We need a stand-off that holds a street sweeper's plastic lower side panels away from its chassis. One end joins the outer face of a 5 mm steel side plate; take that face as the datum. The other end must lie 118.9 mm out from it and square to the axis. In four places the panel's inner face rests on that end, held by an M8 screw that reaches 14.3 mm past the face. In two places a rubber buffer sits there instead, with a 20 mm round foot and an M8 stud 12 mm long. Someone will step on a panel sooner or later: allow 500 N across the outer end. It lives in road spray. Six per machine make 1,800 a year.

At 1,800 a year this should be little more than a cut length of bar. I saw 20 mm bright S235 round to 118.9 mm and tap one end; the other is welded to the side plate and coated with the chassis.

The diameter follows from the buffer's foot, which then rests on its whole face. It also suits the load: 500 N at 118.9 mm is 59 N m, and over 785 mm³ that gives 76 MPa. A 12 mm bar would see about 350 MPa and bend.

The M8 thread is good for 16 mm, so neither the screw's 14.3 mm nor the stud's 12 mm bottoms before it clamps. The hole is blind, and the welded end stays solid.

The model, in CadQuery:

```python
"""Outrigger. The tapped outer end lies at z = 0, and the side plate's outer face, the brief's datum, at z = -118.9."""

import cadquery as cq

PANEL_WALL = 4.1
PANEL_Y = 438
PLATE_IN, PLATE_T = 310, 5
PLATE_OUT = PLATE_IN + PLATE_T
BOSS_D = 20
OUTRIGGER = PANEL_Y - PANEL_WALL - PLATE_OUT
PITCH = {3: 0.5, 4: 0.7, 5: 0.8, 6: 1, 8: 1.25, 10: 1.5, 12: 1.75, 20: 1.5, 22: 1.5}
TAP_DRILL = {3: 2.5, 4: 3.3, 5: 4.2, 6: 5, 8: 6.8, 10: 8.5}


def blind_taps(d, deep):
    """Threads that run two pitches past their depth, in pilot holes two pitches deeper still."""
    pitch, core = PITCH[d], TAP_DRILL[d] / 2
    section = [(0, 0), (d / 2, 0), (d / 2, -deep - 2 * pitch), (core, -deep - 2 * pitch), (core, -deep - 4 * pitch), (0, -deep - 4 * pitch - 0.6 * core)]
    return cq.Workplane("XZ").polyline(section).close().revolve(360, (0, 0), (0, 1))


bar = cq.Workplane("XY").circle(BOSS_D / 2).extrude(-OUTRIGGER)
bar = bar.cut(blind_taps(8, 16))

result = bar
```
